- Carries a tracking camera on the end of a stand's rod, so that it can be tilted and panned by hand and then locked.
- Datum: the tilt axis, z; x points away from the rod, y up.
- Rod: 18 mm, its end halved to a flat at z = 0, from 22 before the axis to 9 past it. A 1 mm washer lies on the flat. An M6 thumb screw clamps block and washer to it.
- Tilt: 120° down, and 96° up with the camera's long side panned 42° from x, without touching the rod. With its long side along x, the camera meets the rod at about 17° up.
- Camera: 164 x 54 x 46, edges rounded by 12, 0.4 kg, with a 1/4-20 thread in its base. It stands 60 from the tilt axis with its base at y = 13.
- It is fixed by a 34.9 long screw from below and pans about it. A second thumb screw, M5 x 35, locks the pan from below.
- Weight torque: about 0.3 N m.
- 50 a year.

The rod's end is a half-round, so the block is halved too and the two lap. That keeps the camera over the rod's axis. It is milled from 6061 from both sides; the load is trivial, and low weight at the stand's far end matters more.

The body is 24 wide and 26 mm high. Up to 22 mm from the axis only an 11 mm tongue is left, from z = 1 to 12, against the washer. The tongue's rear corners are rounded by 10 mm, so they swing at 14.2 mm from the axis, inside the rod's 22 mm halving.

A 6.1 mm hole takes the tilt screw. At 60 mm a 6.5 mm hole passes the camera screw; 26 mm of block leaves 8.9 mm of it in the camera.

The pan lock is at 40 mm. Its lower half is a 5.5 mm clearance hole and its upper half an M5 thread, so the screw bears on the camera's base, or on its rounded edge if the camera stands square across.

CAD program (build123d, mm):

```python
"""Head block. Drawn about its tilt axis z; x points forward and y up."""

from dataclasses import dataclass
from math import radians, tan
from build123d import *

PITCH = {2: 0.4, 2.5: 0.45, 3: 0.5, 4: 0.7, 5: 0.8, 6: 1, 8: 1.25, 10: 1.5, 12: 1.75, 16: 2}
CORE = {2: 1.6, 2.5: 2.05, 3: 2.5, 4: 3.3, 5: 4.2, 6: 5, 8: 6.8, 10: 8.5, 12: 10.2, 16: 14}
CLEAR = {2.5: 2.9, 3: 3.4, 4: 4.5, 5: 5.5, 6: 6.6, 8: 9, 10: 11}
DRILL_POINT = 118
HEAD_W, HEAD_H, HEAD_PAN, HEAD_LAP = 24, 26, 60, 22
PAN_LOCK_X = 40
PAN_LOCK_THREAD = 12


def facing(origin, way, x=None):
    """A place whose z points that way."""
    return Location(Plane(origin=origin, z_dir=way, x_dir=x))


@dataclass(frozen=True)
class Holes:
    """Like holes; each place's z points out of the metal. kind: "drill", "ream" or "tap" (d is then the thread)."""

    places: list
    d: float
    depth: float
    kind: str = "drill"
    blind: bool = False
    sink: float = 0  # countersink, 90 degrees
    counter: tuple = ()  # counterbore: diameter, depth
    fine: float = 0  # pitch of a fine thread

    @property
    def pitch(self):
        return self.fine or PITCH.get(self.d, 0)

    @property
    def drill(self):
        return {"drill": self.d, "ream": round(20 * (self.d - 0.15)) / 20, "tap": self.d - self.fine if self.fine else CORE.get(self.d)}[self.kind]

    @property
    def drilled(self):
        """Depth of the drill's full diameter."""
        return self.depth + self.blind * {"drill": 0, "ream": 1, "tap": 2 * self.pitch}[self.kind]


def section(*points):
    """Half section of a round piece, on the XZ plane. A point is (radius, z), or (radius, z, chamfer)."""
    corners = []
    for before, point, after in zip(points[-1:] + points, points, points[1:] + points[:1]):
        at = Vector(*point[:2])
        corners += [at + (Vector(*n[:2]) - at).normalized() * point[2] for n in (before, after)] if len(point) > 2 else [at]
    return Plane.XZ * Face(Wire.make_polygon(corners))


def rounded(*points):
    """A flat outline. A point is (x, y), or (x, y, radius)."""
    face = Face(Wire.make_polygon([p[:2] for p in points]))
    for x, y, r in (p for p in points if len(p) > 2):
        face = face.fillet_2d(r, [face.vertices().sort_by_distance((x, y, 0))[0]])
    return face if face.normal_at().Z > 0 else -face


def bore(*groups):
    """Cuts holes in the piece that is being built."""
    for h in groups:
        points = [(0, 1)]
        if h.sink:
            points += [(h.sink / 2 + 1, 1), (h.d / 2, (h.d - h.sink) / 2)]
        elif h.counter:
            points += [(h.counter[0] / 2, 1), (h.counter[0] / 2, -h.counter[1]), (h.d / 2, -h.counter[1])]
        else:
            points += [(h.d / 2, 1)]
        if h.blind:
            points += [(h.d / 2, -h.depth)] + [(h.drill / 2, -h.depth), (h.drill / 2, -h.drilled)] * (h.kind != "drill")
            points += [(0, -h.drilled - h.drill / 2 / tan(radians(DRILL_POINT / 2)))]
        else:
            points += [(h.d / 2, -h.depth - 0.5), (0, -h.depth - 0.5)]
        cutter = Solid.revolve(section(*points), 360, Axis.Z)
        with Locations(*h.places):
            add(cutter, mode=Mode.SUBTRACT)


def head_block_holes():
    below = lambda x: [facing((x, -HEAD_H / 2, 0), (0, -1, 0))]
    return [Holes([Pos(0, 0, HEAD_W / 2)], 6.1, HEAD_W / 2 - 1), Holes(below(HEAD_PAN), 6.5, HEAD_H), Holes(below(PAN_LOCK_X), CLEAR[5], HEAD_H - PAN_LOCK_THREAD - 1, blind=True),
            Holes([facing((PAN_LOCK_X, HEAD_H / 2, 0), (0, 1, 0))], 5, PAN_LOCK_THREAD + 1, "tap")]


with BuildPart() as block:
    with BuildSketch():
        add(rounded((-HEAD_H / 2, -HEAD_H / 2, 10), (HEAD_PAN + 13, -HEAD_H / 2, 3), (HEAD_PAN + 13, HEAD_H / 2, 3), (-HEAD_H / 2, HEAD_H / 2, 10)))
    extrude(amount=HEAD_W / 2, both=True)
    with Locations((HEAD_LAP, 0, 1)):
        Box(4 * HEAD_LAP, 2 * HEAD_H, HEAD_W, align=(Align.MAX, Align.CENTER, Align.MAX), mode=Mode.SUBTRACT)
    bore(*head_block_holes())

result = block.part
```
